Two parallel side plates carry a drone's retracting legs. We need the piece that keeps them apart and hangs them under the cage's floor, two per craft, ten a year.

Zero is the floor's underside, midway between the plates. The plates' inner faces are 14 mm to each side; they are 4 mm thick, and their top edges lie 5 mm below the floor. Each is held by M3 x 10 screws 9 and 16.5 mm down. The leg shafts' bores in both plates must stay in line, so each plate also has a hole for a 3 x 10 mm dowel, 13 mm down and 4 mm outboard of the screws. The 3 mm floor takes M3 x 8 screws from above, 38 mm to each side.

A hard landing pushes up with 116 N per piece.

Bores that stay in line need two accurate, parallel faces, so the block is milled from 6061 with both plate faces cut in one clamping. It is T-shaped: a stem 28 mm wide between the plates, and wings reaching 45 mm to each side under the floor.

The wings are 4.8 mm thick, which leaves 0.2 mm free between them and the plates. The dowels already set the plates' height: if the wings filled the whole 5 mm, a top edge a few hundredths too high would keep its dowel out, and one too low would never touch the wing. In a landing the dowels take the 58 N each side, at 8 MPa in shear, so the screws needn't bear it on their shanks. The floor screws thread into the wings over their full 4.8 mm, and their tips stand out 0.2 mm below, clear of the plates.

Each stem face has two M3 threads, 7 mm deep, for the 6 mm of screw that passes the plate. The dowel hole is 6.5 mm deep, with a small lead-in. Dowels set the position and screws only clamp. A thickness of 14 mm leaves room for the dowel beside the screws.

The part in build123d (millimetres):

```python
"""Gear block. Spaces the cheeks, and its dowels keep their bores in line; its wings are screwed to the floor at y = 0."""

from build123d import *

PITCH = {2: 0.4, 2.5: 0.45, 3: 0.5, 5: 0.8}
LEAD_IN = 0.3
CHAMFER = 0.5
CHEEK_Y = 14
CHEEK_T = 4
BLOCK_T = 14
BLOCK_WING = 45
BLOCK_WING_T = 4.8  # 0.2 clear of the cheeks' top edges, which lie 5 below the floor: only the dowels set their height
BLOCK_H = 21
BLOCK_SCREW_Y = 38
BLOCK_SCREW_Z = (9, 16.5)
BLOCK_SCREW_DEPTH = 7
DOWEL_D = 3
DOWEL_L = 10
DOWEL_AT = (4, 13)
DOWEL_SEAT = DOWEL_L - CHEEK_T + CHAMFER
UP = (Align.CENTER, Align.CENTER, Align.MIN)
CUT = Mode.SUBTRACT


def rod(d, start, end, mode=Mode.ADD):
    """A round boss or hole from one point to another."""
    span = Vector(end) - Vector(start)
    with Locations(Plane(start, z_dir=span)):
        Cylinder(d / 2, span.length, align=UP, mode=mode)


def tapped(d, depth, mouth, inward):
    """A blind thread, with its core hole three pitches deeper."""
    mouth, inward = Vector(mouth), Vector(inward)
    rod(d, mouth, mouth + inward * depth, CUT)
    rod(d - PITCH[d], mouth, mouth + inward * (depth + 3 * PITCH[d]), CUT)


def lead_in(d, mouth, inward, size=CHAMFER):
    """A chamfer in a hole's mouth."""
    with Locations(Plane(mouth, z_dir=inward)):
        Cone(d / 2 + size, d / 2, size, align=UP, mode=CUT)


side = [(CHEEK_Y, -BLOCK_H), (CHEEK_Y, -BLOCK_WING_T), (BLOCK_WING, -BLOCK_WING_T), (BLOCK_WING, 0)]
with BuildPart() as block:
    with BuildSketch():
        Polygon(*side, *[(-x, y) for x, y in reversed(side)], align=None)
    extrude(amount=BLOCK_T / 2, both=True)
    for s in (-1, 1):
        rod(3, (s * BLOCK_SCREW_Y, 0, 0), (s * BLOCK_SCREW_Y, -BLOCK_WING_T, 0), CUT)
        for z in BLOCK_SCREW_Z:
            tapped(3, BLOCK_SCREW_DEPTH, (s * CHEEK_Y, -z, 0), (-s, 0, 0))
        mouth = Vector(s * CHEEK_Y, -DOWEL_AT[1], DOWEL_AT[0])
        rod(DOWEL_D, mouth, mouth - Vector(s * DOWEL_SEAT, 0, 0), CUT)
        lead_in(DOWEL_D, mouth, (-s, 0, 0), LEAD_IN)

result = block.part
```
